Painted and anodised parts are clamped with up to 450 N, and the clamp's nose must not mark them. A soft tip is needed on the end of its M4 spindle.

The spindle, from the underside of its head:
- head: hexagon, 6 mm across flats, 3.8 mm high, its front edges bevelled at 45° down to 5 mm across;
- behind it: a 15 mm long M4 shank, of which at least 13.5 mm must stay free for a lock nut and adjustment.

The tip must:
- stay on when the clamp pulls back from sticky work;
- let the user turn the spindle by it with two fingers;
- resist cutting oil and flux;
- be made 200,000 times a year at low cost.

Chloroprene stands oil and workshop use, and at about 85 Shore A it is firm enough to pass the load on. It is compression moulded straight over the spindle's head: the hexagon stops it turning, and 1.2 mm of rubber closed in behind the head stops it pulling off.

The shape is a blunt cone, 7.6 mm long. It is widest, 9.8 mm, just ahead of the head's underside, which gives the fingers a rim and the mould its parting line. From there it narrows to a 6.6 mm nose in front and to 7 mm at the back, so both mould halves release. Corners are rounded by 0.5 mm.

In front of the steel lie 2.6 mm of rubber. At 450 N the nose sees 450 / 34 mm² = 13 MPa, which squashes it flat. The bevelled head behind has no square front edge to cut through. Marking and wear at full load still have to be tested.

The model, in build123d:

```python
"""Tip. A blunt rubber cone round the spindle's head."""

from build123d import *

CHAMFER = 0.3
THREAD = 4.0
SPINDLE_L, SPINDLE_AF, SPINDLE_HEAD, CROWN_D, TIP_BACK = 15.0, 6.0, 3.8, 5.0, 1.2  # the crowned head keys the rubber and backs its nose
TIP_D, NOSE_D, TIP_BACK_D, TIP_L, CONE_L, TIP_R = 9.8, 6.6, 7.0, 7.6, 5.9, 0.5
LOW = (Align.CENTER, Align.CENTER, Align.MIN)


def make_spindle():
    """z = 0 is the underside of the head."""
    with BuildPart() as spindle:
        with Locations((0, 0, -SPINDLE_L)):
            Cylinder(THREAD / 2, SPINDLE_L, align=LOW)
        chamfer(spindle.edges().sort_by(Axis.Z)[0], CHAMFER)
        with BuildSketch():
            RegularPolygon(SPINDLE_AF / 2, 6, major_radius=False)
        extrude(amount=SPINDLE_HEAD)
        with BuildSketch(Plane.XZ):
            Polygon((CROWN_D / 2, SPINDLE_HEAD), (CROWN_D / 2 + SPINDLE_HEAD, 0), (CROWN_D / 2 + SPINDLE_HEAD, SPINDLE_HEAD), align=None)
        revolve(axis=Axis.Z, mode=Mode.SUBTRACT)
    return spindle.part


spindle, nose = make_spindle(), TIP_L - TIP_BACK
with BuildPart() as tip:
    with BuildSketch(Plane.XZ):
        with BuildLine():
            skin = FilletPolyline((0, -TIP_BACK), (TIP_BACK_D / 2, -TIP_BACK), (TIP_D / 2, nose - CONE_L), (NOSE_D / 2, nose), (0, nose), radius=TIP_R)
            Line(skin @ 1, skin @ 0)
        make_face()
    revolve(axis=Axis.Z)
    add(spindle, mode=Mode.SUBTRACT)

result = tip.part
```
